We need a little more lift right at the nose of an ROV, in the space that its cover leaves above the bow bulkhead. That bulkhead tops out at z = 178 above the ground. Aft, the piece is glued to another float's flat end at x = 166 from the vehicle's middle; this face has a notch 40 mm wide in its centre. The cover's inside is at z = 211 up to x = 175 and falls to about 207 at x = 215, where its rounded shoulder leaves a half width of 42 mm at z = 205. The camera looks up ahead of there, so nothing may stand forward of x = 220. It works at 80 m in sea water; 200 a year.

Rigid PVC foam is the natural filler here: it stands 0.8 MPa and weighs 0.13 g/cm³. The room allows a plain flat piece, so it can be cut from sheet in one outline, with no shaping on top.

It is 26 mm thick, from z = 179, 1 mm above the bulkhead, to z = 205, just under the falling cover. In plan it tapers from 112 mm wide at the glued end to 82 mm at x = 215, where the cover's shoulder closes in. The forward corners are rounded by 12 mm.

The volume is about 0.12 litre, which gives 0.12 × 0.895 × 9.8 = 1.1 N of lift in sea water. Beside the notch there are still 36 mm of glued width on each side, about 1,900 mm² in all, far more than 1.1 N needs.

The part in CadQuery (millimetres):

```python
"""Bow float."""

import cadquery as cq

END_FLOAT = (76, 166, 140, 61, 92)  # from, to, where it narrows, half width at its end, where its lips begin
BOW_FLOAT = (215, 56, 41, 179, 205)  # over the bow bulkhead: forward end, half width aft and forward, underside, top


def both_y(half):
    return half + [(x, -y) for x, y in reversed(half)]


BOW_FLOAT_PLAN = both_y([(END_FLOAT[1], BOW_FLOAT[1]), (BOW_FLOAT[0], BOW_FLOAT[2])])

low, top = BOW_FLOAT[3:]
foam = (
    cq.Workplane("XY", origin=(0, 0, low))
    .polyline(BOW_FLOAT_PLAN)
    .close()
    .extrude(top - low)
    .edges("|Z and >X")
    .fillet(12)
)

result = foam
```
